- Guides and carries a drone's battery plate, which slides in from the rear without tools.
- Datum: the drone's vertical centre line, at the top of the tray's four support blocks; y to the rear, z up.
- Blocks: 19 mm wide and 12 mm long, with M3 bolts at (±80, -75) and (±80, 88).
- Battery plate: 182 mm wide and 2 mm thick, from y = -69.8 to y = 108, with an ear for a pin on each side, out to x = ±104 from y = 94 to y = 108 (the ear's fillet starts at y = 90.8). Its pack may be as wide as the plate, and its straps pass under it and need 3 mm of room.
- Two 5 mm ball pins with a grip of 8 mm lock plate and frame together at (±97, 101).
- A bar 182 mm wide and 15 mm deep is bolted over the front edge, by the two front bolts.
- Load: 108 N downward at 2 g.
- 300 a year, outdoors.

The plate needs support only along its sides, so the frame is an open U: two runners and a front bar. I mill it from 6061 plate in one set-up from above, cutting the outline last.

The runners are 6 mm high, which with the 2 mm plate gives the pins their 8 mm grip. Cheeks 2.5 mm thick rise beside the plate with 0.15 mm of play. They end at y = 88, so the plate's ears can pass over the frame's own.

The middle of the front bar and the rear bolt pads are only 2.5 mm thick. That leaves 3.5 mm under the plate for the straps. The rear bolts are countersunk and lie below the sliding plate.

Each runner carries 54 N between blocks 163 mm apart, or 1.1 N m. On a section of 9 x 6 mm that is 20 MPa.

The pin holes sit on ears outside the runners, where a full-width pack does not cover them.

CAD program (build123d, mm):

```python
"""Tray frame. An open U: two runners, a low bar at the front, and a pad over each rail block."""

from build123d import *

SLIP = 0.1
M3_CLEAR = 3.4
RAIL_X = 80
TRAY_W = 182
TRAY_FRONT = -81
TRAY_REAR = 108
TRAY_BOLT_Y = (-75, 88)
TRAY_BOLTS, TRAY_BOLT_HEAD = [[(s * RAIL_X, y) for s in (1, -1)] for y in TRAY_BOLT_Y], 6.8
RAIL_BLOCK_L = 12
BATTERY_PLATE_T = 2
TRAY_PLAY = 0.15
TRAY_FLOOR = 2.5
TRAY_T = 6
RUNNER_X = 84.5
PAD_X = 73
CHEEK_T = 2.5
CHEEK_END = 88
KEEPER_EDGE = -70
KEEPER_LIP = 4
RING_PIN_D = 5
RING_PIN_X = 97
RING_PIN_Y = 101
RING_PINS = [(s * RING_PIN_X, RING_PIN_Y) for s in (1, -1)]
TRAY_EAR, CHEEK_X, FRONT_BAR_END = 2 * (TRAY_REAR - RING_PIN_Y), TRAY_W / 2 + TRAY_PLAY, KEEPER_EDGE + KEEPER_LIP


def tray_plan(width, front):
    """A rectangle with an ear for each ring pin."""
    with BuildSketch(mode=Mode.PRIVATE) as plan:
        with Locations((0, front)):
            Rectangle(width, TRAY_REAR - front, align=(Align.CENTER, Align.MIN))
        with Locations((0, RING_PIN_Y)):
            SlotCenterToCenter(2 * RING_PIN_X, TRAY_EAR)
        fillet(plan.vertices().filter_by(lambda v: front < v.Y < RING_PIN_Y and abs(v.X) < RING_PIN_X), 3.2)
    return plan.sketch


def tray_room(half_width, front, rear):
    with BuildSketch(mode=Mode.PRIVATE) as room:
        with Locations((0, front)):
            RectangleRounded(2 * half_width, rear - front, 3.2, align=(Align.CENTER, Align.MIN))
    return room.sketch


beyond, pad = TRAY_REAR + TRAY_EAR, RAIL_BLOCK_L / 2 + 1
with BuildPart() as frame:
    with BuildSketch():
        add(tray_plan(2 * (CHEEK_X + CHEEK_T), TRAY_FRONT))
        add(tray_room(PAD_X, FRONT_BAR_END, beyond), mode=Mode.SUBTRACT)
        add(tray_room(RUNNER_X, FRONT_BAR_END, TRAY_BOLT_Y[1] - pad), mode=Mode.SUBTRACT)
        add(tray_room(RUNNER_X, TRAY_BOLT_Y[1] + pad, beyond), mode=Mode.SUBTRACT)
    extrude(amount=TRAY_T + BATTERY_PLATE_T)
    with BuildSketch(Plane.XY.offset(TRAY_T)):
        Rectangle(2 * CHEEK_X, 2 * beyond)
        with Locations((0, CHEEK_END)):
            Rectangle(2 * TRAY_W, beyond, align=(Align.CENTER, Align.MIN))
    extrude(amount=BATTERY_PLATE_T, mode=Mode.SUBTRACT)
    with BuildSketch(Plane.XY.offset(TRAY_FLOOR)):
        Rectangle(2 * PAD_X, 2 * beyond)
        add(tray_room(RUNNER_X, FRONT_BAR_END, beyond))
    extrude(amount=TRAY_T, mode=Mode.SUBTRACT)
    with Locations(*TRAY_BOLTS[0]):
        Hole(M3_CLEAR / 2)
    with Locations((0, 0, TRAY_FLOOR)), Locations(*TRAY_BOLTS[1]):
        CounterSinkHole(M3_CLEAR / 2, TRAY_BOLT_HEAD / 2, counter_sink_angle=90)
    with Locations(*RING_PINS):
        Hole((RING_PIN_D + SLIP) / 2)

result = frame.part
```
